- Number: 100,000 a year.
- This is the rear end cover of a stepper motor; it carries the rear bearing and receives the screws that clamp the motor.
- Datum: the stator stack's rear face, on the axis; depths run rearward, the leads leave toward +y.
- Stack: bore 35 ± 0.005, 56.4 square, corners cut back 9.3. The rotor ends 3.6 inside it and, at nominal sizes, can shift 0.7 rearward.
- Bearing 22 × 7 from 1 to 8, free to slide; then a spring washer to 9 and a 0.5 shim.
- Four M3 screws end at 8.2, at (−25, 15.7) and every 90 degrees, seen from the stack.
- Coil ends and wiring reach 8.3, between radius 18.4 and an octagon 51.4 across flats.
- Rubber grommet: neck 9.3 wide, round end centred at 5; groove 1.5 wide under its plate; ears 11.5 wide, 5 long.
- Bearing load 185 N across; spring up to 47 N.
- Air gap 0.08; lathe holds the spigot to 0.008 and the seat to 0.007 either way, common axis within 0.02.

I cast this cover in aluminium A380 and turn only what locates. A spigot of 34.99 and a bearing seat of 22.01 are cut in one clamping, because their common axis sets the air gap. The spigot is 1.8 long, so 1.8 stays free before the rotor, more than the 0.7 that it can shift.

The seat is 9.5 deep and takes bearing, washer and shim, with a 2 mm floor behind them. The wiring hollow is 9.8 deep: 1.5 clear of the wiring, and 1.7 of wall at the back. The screws get about 7.7 of full M3 thread, over 2.5 diameters in aluminium.

The grommet's notch is open toward the stack, so the rubber slides in and the stack traps it. It narrows from 8.9 to 8.6 before its round end and squeezes the neck. A recess behind leaves a 1.4 wall for the grommet's groove, with the ears inside. Outside draft is 1.5 degrees.

CAD program (build123d, mm):

```python
"""Rear bell. z = 0 is the stack's rear face and z runs toward the stack, so depths are negative here."""

from math import radians, tan
from build123d import *

FRAME = 56.4
RELIEF, RELIEF_R, SHOULDER_R = 9.3, 5, 2  # corner reliefs, in line with the mounting holes of the motor's front flange
REAR_L = 11.5
TIE_X = 25
TIE_Y = 15.7
SCREW_D = 3
LEAD_IN = 0.3
POLES = 8
BORE = 35
BEARING_D = 22
REAR_DRAFT = 1.5
ROOM_DRAFT = 2
CORE_DRAFT = 3
ROOM, ROOM_R, CAST_R = 26.2, 2, 0.8  # octagonal room for the coil ends
REAR_ROOM_DEPTH = 9.8
SPIGOT_D, SPIGOT_H, SPIGOT_FREE = BORE - 0.01, 1.8, 0.3
HUB_D, GROOVE_D, BOSS_D, GROOVE_DEPTH = 35.8, 31.8, 26.2, 7.5
SEAT_D = BEARING_D + 0.01  # within H7: the outer rings slide
REAR_SEAT_MOUTH, REAR_SEAT_DEPTH = 0.3, 9.5
REAR_HOLE, TAP_MOUTH = 10, 3.3
GROMMET_AT = 5  # the leads leave so far behind the stack
NOTCH_W = 8.4
NOTCH_WALL = 1.4
EAR_W = 11.5
POLE_ANGLE = 360 / POLES
TIES = [(TIE_X, TIE_Y), (-TIE_Y, TIE_X), (-TIE_X, -TIE_Y), (TIE_Y, -TIE_X)]
SPARE_HOLES = [(-x, y) for x, y in TIES]
ON_FLOOR = (Align.CENTER, Align.CENTER, Align.MIN)
HANGING = (Align.CENTER, Align.CENTER, Align.MAX)


def slope(depth, angle):
    return depth * tan(radians(angle))


def sunk(outline, depth, angle, top=0):
    """An outline drawn down from the height top, narrowing by its draft angle."""
    start = Plane.XY.offset(top)
    with BuildPart() as prisms:
        for face in outline.faces():
            with BuildPart() as prism:
                extrude(start * face, depth, dir=(0, 0, -1))
                draft(prism.faces().filter_by(Plane.XY, reverse=True), start, -angle)
    return prisms.part


def frame_outline():
    """The square with relieved corners that stack and bells share."""
    with BuildSketch() as outline:
        Rectangle(FRAME, FRAME)
        with GridLocations(FRAME, FRAME, 2, 2):
            RectangleRounded(2 * RELIEF, 2 * RELIEF, RELIEF_R, mode=Mode.SUBTRACT)
        fillet([v for v in outline.vertices() if max(abs(v.X), abs(v.Y)) > FRAME / 2 - 0.01], SHOULDER_R)
    return outline.sketch


def octagon(half_width, corner):
    with BuildSketch() as outline:
        RegularPolygon(half_width, POLES, major_radius=False, rotation=POLE_ANGLE / 2)
        fillet(outline.vertices(), corner)
    return outline.sketch


def coil_room(depth):
    """The cast hollow of a bell, between its wall and its hub."""
    with BuildPart() as room:
        add(sunk(octagon(ROOM, ROOM_R), depth, ROOM_DRAFT))
        Cone(HUB_D / 2 + slope(depth, ROOM_DRAFT), HUB_D / 2, depth, align=HANGING, mode=Mode.SUBTRACT)
        fillet(room.edges().group_by(Axis.Z)[0], CAST_R)
    return room.part


def hub_hollow(seat_mouth):
    """The cored groove between spigot ring and bearing boss, and the room over the boss."""
    with BuildPart() as hollow:
        with BuildSketch(Plane.XZ) as section:
            Polygon((0, SPIGOT_H), (0, -seat_mouth), (BOSS_D / 2, -seat_mouth),
                    (BOSS_D / 2 + slope(GROOVE_DEPTH - seat_mouth, CORE_DRAFT), -GROOVE_DEPTH),
                    (GROOVE_D / 2 - slope(GROOVE_DEPTH + SPIGOT_H, CORE_DRAFT), -GROOVE_DEPTH), (GROOVE_D / 2, SPIGOT_H), align=None)
            fillet(section.vertices().group_by(Axis.Y)[0], CAST_R)
        revolve(axis=Axis.Z)
    return hollow.part


def spigot():
    """Centres a bell in the stator's bore."""
    with BuildPart() as ring:
        Cylinder(SPIGOT_D / 2, SPIGOT_H, align=ON_FLOOR)
        chamfer(ring.edges().sort_by(Axis.Z)[-1], LEAD_IN)
    return ring.part


def spigot_relief():
    """Keeps the hub's shoulder off the teeth, so that only the rim bears on the stack."""
    with BuildPart() as relief:
        Cylinder(HUB_D / 2 + 1, SPIGOT_FREE, align=HANGING)
        Hole(SPIGOT_D / 2)
    return relief.part


def bearing_seat(mouth, depth):
    with BuildPart() as seat:
        with BuildSketch(Plane.XZ):
            Polygon((0, -mouth), (0, -depth), (SEAT_D / 2, -depth), (SEAT_D / 2, -mouth - LEAD_IN), (SEAT_D / 2 + LEAD_IN, -mouth), align=None)
        revolve(axis=Axis.Z)
    return seat.part


def lead_notch():
    """The notch for the grommet's neck, and the recess behind it for the grommet's ears."""
    with BuildPart() as notch:
        with BuildSketch(Plane.XZ.offset(-ROOM + 1)) as section:
            with Locations((0, -(GROMMET_AT + NOTCH_W / 2) / 2)):
                Trapezoid(NOTCH_W + 2 * slope(GROMMET_AT + NOTCH_W / 2, REAR_DRAFT), GROMMET_AT + NOTCH_W / 2, 90 - REAR_DRAFT, rotation=180)
            fillet(section.vertices().group_by(Axis.Y)[0], NOTCH_W / 2 - 0.2)
        extrude(amount=-4)
        with BuildSketch():
            with Locations((0, FRAME / 2 - NOTCH_WALL)):
                RectangleRounded(EAR_W + 2, 3, CAST_R, align=(Align.CENTER, Align.MAX))
        extrude(amount=-GROMMET_AT - 1, taper=ROOM_DRAFT)
    return notch.part


def rear_bell_body():
    with BuildPart() as body:
        add(sunk(frame_outline(), REAR_L, REAR_DRAFT))
        fillet(body.edges().group_by(Axis.Z)[0], 0.5)
    return body.part


with BuildPart() as bell:
    add(rear_bell_body())
    add(spigot())
    add([lead_notch(), coil_room(REAR_ROOM_DEPTH), hub_hollow(REAR_SEAT_MOUTH)], mode=Mode.SUBTRACT)
    add([spigot_relief(), bearing_seat(REAR_SEAT_MOUTH, REAR_SEAT_DEPTH)], mode=Mode.SUBTRACT)
    Hole(REAR_HOLE / 2)
    with Locations(*SPARE_HOLES):  # the tie screws' places as seen from the front; tapped M3
        CounterSinkHole(SCREW_D / 2, TAP_MOUTH / 2, counter_sink_angle=90)

result = bell.part
```
